The crank of a kitchen-sized feed press comes off for washing, and one M6 screw holds it. Design the part that fingers turn, often wet, with up to 1.5 N m.

The screw itself is steel and already settled. Taking the crank's flat face as zero and measuring outward, it has a collar 19 mm across up to 2.2 mm, then a knurled head 10 mm across up to 8 mm. A groove 8.8 mm across runs round the head from 3 to 4.5 mm. The steel collar must carry the clamping, and your part must never touch the crank. Nothing else comes near it. Warm water and detergent are the usual environment, and 20,000 are needed each year.

Fingers need a wide, light blade, and the steel screw can take all the clamping. The paddle is therefore polypropylene, moulded over the screw's head. Plastic fills the knurl, which passes the torque, and the groove, which stops the head pulling out.

A 26 mm flange surrounds the collar but starts 0.3 mm behind its face. Only steel meets the crank, so creep in the plastic can't loosen it. The blade is 6 mm thick, rises 22.5 mm and flares to about 37 mm across. At 1.5 N m the fingers push with roughly 1.5 / 0.03 = 50 N on each side.

The blade is cored from its outer end, which leaves its two faces 1.7 to 2 mm thick. The core stops clear of the head, where at least 1.5 mm of plastic remains all round. Edges are rounded by 1.5 mm for wet fingers.

The part in FreeCAD (millimetres):

```python
"""Thumb screw paddle; z = 0 is the flange's face, 0.3 mm outward from the crank's flat face."""

import math

import FreeCAD as App
import Part
from FreeCAD import Vector

TAIL_THREAD = 6
PADDLE_FLANGE_D, PADDLE_FLANGE_T, PADDLE_L, PADDLE_W, PADDLE_END_W, PADDLE_T = 26, 3.5, 22.5, 24, 39, 6
BOLT_L, BOLT_COLLAR_D, BOLT_COLLAR_T, BOLT_PROUD = 16, 19, 2.2, 0.3  # the steel collar bears on the hub
BOLT_HEAD_D, BOLT_HEAD_H, BOLT_GROOVE_D, BOLT_GROOVE = 10, 8, 8.8, (3, 4.5)  # knurled, inside the paddle


def groove(r, d, start, end):
    """Points (r, z) of a ring groove of diameter d in a shank of radius r."""
    return [(r, start), (d / 2, start), (d / 2, end), (r, end)]


def make_bolt():
    """The thumb screw's steel core; z = 0 is the face of its collar."""
    r, collar, head = TAIL_THREAD / 2, BOLT_COLLAR_D / 2, BOLT_HEAD_D / 2
    points = [(0, -BOLT_L), (r - 0.6, -BOLT_L), (r, 0.6 - BOLT_L), (r, -1.4), (r - 0.3, -1), (r - 0.3, 0), (collar, 0), (collar, BOLT_COLLAR_T),
              (head, BOLT_COLLAR_T), *groove(head, BOLT_GROOVE_D, *BOLT_GROOVE), (head, BOLT_HEAD_H), (0, BOLT_HEAD_H)]
    wire = Part.makePolygon([Vector(x, 0, z) for x, z in points + points[:1]])
    return Part.Face(wire).revolve(Vector(0, 0, 0), Vector(0, 0, 1), 360)


def corner_arc(before, corner, after, radius):
    """The arc that rounds the corner between two straight lines."""
    u = (before - corner).normalize()
    v = (after - corner).normalize()
    half = u.getAngle(v) / 2
    setback = radius / math.tan(half)
    middle = corner + (u + v).normalize() * (radius / math.sin(half) - radius)
    return Part.Arc(corner + u * setback, middle, corner + v * setback)


def paddle_outside():
    r, boss = PADDLE_FLANGE_D / 2, BOLT_HEAD_H

    y = -PADDLE_T / 2
    right, left = Vector(PADDLE_END_W / 2, y, PADDLE_L - 1.5), Vector(-PADDLE_END_W / 2, y, PADDLE_L - 1.5)
    end = Part.Arc(right, Vector(0, y, PADDLE_L), left).toShape()
    sides = Part.makePolygon([left, Vector(-PADDLE_W / 2, y, 1), Vector(PADDLE_W / 2, y, 1), right])
    blade = Part.Face(Part.Wire([end] + sides.Edges)).extrude(Vector(0, PADDLE_T, 0))
    corners = [e for e in blade.Edges if abs(e.CenterOfMass.y) < 0.001 and e.CenterOfMass.z > PADDLE_L / 2]
    blade = blade.makeFillet(3, corners)
    flats = [f for f in blade.Faces if abs(f.CenterOfMass.y) > PADDLE_T / 2 - 0.001]
    blade = blade.makeFillet(1.5, [e for f in flats for e in f.Edges])

    points = [Vector(r, 0, 0.6), Vector(r, 0, PADDLE_FLANGE_T), Vector(8.5, 0, PADDLE_FLANGE_T + 0.5),
              Vector(7, 0, boss + 1), Vector(0, 0, boss + 2)]
    edges, start = [], points[0]
    for i in range(3):
        arc = corner_arc(*points[i:i + 3], 1.2)
        edges += [Part.LineSegment(start, arc.StartPoint).toShape(), arc.toShape()]
        start = arc.EndPoint
    edges += Part.makePolygon([start, points[-1], Vector(0, 0, 0), Vector(r - 0.6, 0, 0), points[0]]).Edges
    flange = Part.Face(Part.Wire(edges)).revolve(Vector(0, 0, 0), Vector(0, 0, 1), 360)
    return blade.fuse(flange).removeSplitter()


def slot(length, width, z):
    """Wire of a slot along x, with round ends."""
    x, r = (length - width) / 2, width / 2
    a, b, c, d = Vector(-x, r, z), Vector(x, r, z), Vector(x, -r, z), Vector(-x, -r, z)
    return Part.Wire([
        Part.LineSegment(a, b).toShape(),
        Part.Arc(b, Vector(x + r, 0, z), c).toShape(),
        Part.LineSegment(c, d).toShape(),
        Part.Arc(d, Vector(-x - r, 0, z), a).toShape(),
    ])


def paddle_pocket():
    """The blade is cored from its end, clear of the bolt's head."""
    start, end = PADDLE_FLANGE_T + 0.5, PADDLE_L + 1
    core = Part.makeLoft([slot(PADDLE_W - 2, PADDLE_T - 4, start), slot(PADDLE_END_W - 6, PADDLE_T - 3.4, end)], True)
    return core.cut(Part.makeCone(8, 7, BOLT_HEAD_H + 2.5))


result = (
    paddle_outside()
    .cut(make_bolt().translated(Vector(0, 0, -BOLT_PROUD)))
    .cut(paddle_pocket())
    .removeSplitter()
)
Part.show(result)
```
